The side brushes of our floor robot each need a lower gearbox half. Take the brush's axis as datum, z from the floor and x toward the motor.

Two gears, each 27.6 mm across, turn at x 0 and x 16 between z 21.2 and 28.7; the motor's pinion is at x 32. The middle gear runs on a steel pin, 2 x 12, whose foot you hold at z 18.5. A flat cover closes the box at z 30.

The brush's spindle leaves downward through an 11.2 mm hole in the chassis floor (z 10 to 12.4). It runs in a bronze bush, 6 x 8 x 4, near that floor, and in another in the cover at z 31.5. Chassis posts end at z 28, at (32, ±19.2) and (-19.2, 0), for 2.2 mm screws.

If the brush jams, 1.8 N acts at floor level and 9.5 N on its gear's teeth, at z 23.2. Dust and hair are everywhere; a felt ring round the spindle, 16 x 5.3 x 1, is glued under the chassis floor to keep them from the bush. Quantity: 100,000 a year.

The jammed brush loads the lower bush with at most (1.8 x 31.5 + 9.5 x 8.3) / 19.3 = 7.0 N, little for plastic, so shape and fit decide here. ABS, injection moulded in a straight pull, does it.

The case is a flat tub, 64.4 x 32.4 mm, with walls and floor of 1.5 mm. That leaves at least 0.7 mm round the gears.

A 10.8 mm neck reaches down through the chassis floor to z 10.2. It puts the bush as close to the brush as possible, which keeps the lever short. The bush's seat is 7.94 mm, a light press for 8 mm, and ends at a shoulder that sets its depth.

The pin's hole is 1.98 mm with a lead-in and a closed bottom, in a small boss under the floor, so the pin is gripped over about 2 mm. Three ears, 2 mm thick, lie on the chassis posts; the cover's screws pass through them, so the same three screws close the box and mount it.

The model, in FreeCAD:

```python
"""Brush case."""

import math
import FreeCAD as App
import Part
from FreeCAD import Vector

WALL = 2.0
DRAFT, RIB_DRAFT = 1.0, 0.6
SMALL = dict(d=2.2, pilot=1.7, clear=2.5, boss=4.4)  # ST2.2 tapping screw
BELLY_Z = 10
PIN_SEAT = 1.98  # grips a 2 mm pin
BRUSH_STAGE = (0.5, 10, 54)
BRUSH_PITCH = BRUSH_STAGE[0] * (BRUSH_STAGE[1] + BRUSH_STAGE[2]) / 2
BRUSH_CASE_Z, BRUSH_CASE_R = (19.5, 30), 16.2
LOWER_BUSH = (6, 8, 4)
BRUSH_SCREWS = [(2 * BRUSH_PITCH, 19.2), (2 * BRUSH_PITCH, -19.2), (-19.2, 0)]


def oval(length, width, at=(0, 0), turn=0):
    r, h = width / 2, (length - width) / 2
    a, b, c, d = Vector(-h, -r, 0), Vector(h, -r, 0), Vector(h, r, 0), Vector(-h, r, 0)
    wire = Part.Wire([
        Part.LineSegment(a, b).toShape(),
        Part.Arc(b, Vector(h + r, 0, 0), c).toShape(),
        Part.LineSegment(c, d).toShape(),
        Part.Arc(d, Vector(-h - r, 0, 0), a).toShape(),
    ])
    wire.Placement = App.Placement(Vector(*at, 0), App.Rotation(Vector(0, 0, 1), turn))
    return wire


def pin(at, d, z0, z1, taper=0.0):
    """A round pin from z0 to z1, d across at z1, where it is thinnest."""
    height, base, way = abs(z1 - z0), Vector(*at, z0), Vector(0, 0, z1 - z0)
    if taper:
        root = d / 2 + height * math.tan(math.radians(taper))
        return Part.makeCone(root, d / 2, height, base, way)
    return Part.makeCylinder(d / 2, height, base, way)


def funnel(at, d, z, way, size=0.3):
    """The chamfer of a bore d whose mouth is at z; way is 1 if the bore runs upward from there."""
    return Part.makeCone(d / 2 + size, d / 2 - 0.05, size + 0.05, Vector(*at, z), Vector(0, 0, way))


def ears(points, d):
    """Screw ears that reach back toward the x axis, or along it."""
    return [oval(d + 3, d, (x, y - math.copysign(1.5, y)), 90) if y else oval(d + 3, d, (x - math.copysign(1.5, x), y)) for x, y in points]


def brush_case_outline(grow=0.0):
    return oval(2 * (BRUSH_PITCH + BRUSH_CASE_R + grow), 2 * (BRUSH_CASE_R + grow), (BRUSH_PITCH, 0))


def brush_case_prism(grow, z0, z1):
    """The case outline drawn from z0 to z1, narrowing toward z1."""
    inset = abs(z1 - z0) * math.tan(math.radians(DRAFT))
    wide = brush_case_outline(grow).translated(Vector(0, 0, z0))
    narrow = brush_case_outline(grow - inset).translated(Vector(0, 0, z1))
    return Part.makeLoft([wide, narrow], True, True)


def brush_ears():
    return ears(BRUSH_SCREWS, 6)


def make_brush_case():
    z0, z1 = BRUSH_CASE_Z
    case = brush_case_prism(0, z1, z0)
    for ear in brush_ears():
        face = Part.Face(ear.translated(Vector(0, 0, z1 - WALL)))
        case = case.fuse(face.extrude(Vector(0, 0, WALL)))
    case = case.removeSplitter()
    case = case.cut(brush_case_prism(-1.5, z1, z0 + 1.5))

    bosses = [
        pin((0, 0), 10.8, z0, BELLY_Z + 0.2, RIB_DRAFT),
        pin((0, 0), 9, z0 + 1, z0 + 1.9, RIB_DRAFT),
        pin((BRUSH_PITCH, 0), 3.9, z0, z0 - 2.5, RIB_DRAFT),
    ]
    for boss in bosses:
        case = case.fuse(boss)
    case = case.removeSplitter()

    holes = [
        pin((0, 0), 6.6, z0 + 2, BELLY_Z + 3, RIB_DRAFT),
        pin((0, 0), LOWER_BUSH[1] - 0.06, BELLY_Z, BELLY_Z + 0.2 + LOWER_BUSH[2]),
        pin((BRUSH_PITCH, 0), PIN_SEAT, z0 + 2, z0 - 1),
        funnel((0, 0), LOWER_BUSH[1] - 0.06, BELLY_Z + 0.2, 1),
        funnel((BRUSH_PITCH, 0), PIN_SEAT, z0 + 1.5, -1),
    ]
    holes += [pin(at, SMALL["clear"], z1 - WALL, z1) for at in BRUSH_SCREWS]
    for hole in holes:
        case = case.cut(hole)
    return case.removeSplitter()


result = make_brush_case()
Part.show(result)
```
